The front panel of our plate reader's incubation chamber gets as warm as 55 °C in a 20 °C room and needs insulating on its outer face. Please design that layer; we build 400 instruments a year.

Measure x from the panel's centre line and z up from its lower edge. The area to insulate ends at z 84, level with the underside of the bench. The plate slot is framed by a foam gasket already glued to the panel, x -45 to 92 and z 22 to 82. Screw heads of 5.7 mm diameter stand at x ±151.2, z 12 and 57.

The lower housing is pushed up past the panel during assembly, and its inner face then comes within 5.6 mm of the panel. It must not drag on the insulation. There is no load.

The gap of 5.6 mm decides the thickness. Foam of 4 mm leaves 1.6 mm for the housing to slide past without catching.

The piece covers about 0.016 m². With foam of some 0.04 W/(m K), 0.04 / 0.004 x 0.016 x 35 K gives at most 6 W through it.

It is 294.4 mm wide, which keeps each side edge 1.1 mm from the screw heads, so it lies flat on the panel. The notch for the gasket is 137 mm wide and runs out through the top edge. Closed at the top, it would leave a strip only 2 mm high over the gasket, which would tear in handling. Below the gasket 22 mm remain, enough to hold the two sides together as one piece.

The flat outline is die-cut from sheet foam and glued on.

CAD program (CadQuery, mm):

```python
"""Front lagging.

x runs from the panel's centre line. y runs up the panel, whose lower edge is at y 148,
so y is the brief's z plus 148. The face at z 0 is glued to the panel.
"""

import cadquery as cq

SLOT, GASKET_W = (-37, 84, 178, 222), 8
PLATE = 6.35
THIN_FOAM_T = 4
BENCH_Z = 232
CHAMBER_X = 148
WALL_X = CHAMBER_X + PLATE / 2
WALL_Z = 148

result = (
    cq.Workplane("XY")
    .moveTo(-WALL_X + 4, WALL_Z)
    .rect(2 * (WALL_X - 4), BENCH_Z - WALL_Z, centered=False)
    .extrude(THIN_FOAM_T)
    .moveTo(SLOT[0] - GASKET_W, SLOT[2] - GASKET_W)
    .rect(SLOT[1] - SLOT[0] + 2 * GASKET_W, BENCH_Z - SLOT[2] + GASKET_W, centered=False)
    .cutBlind(THIN_FOAM_T)
)
```
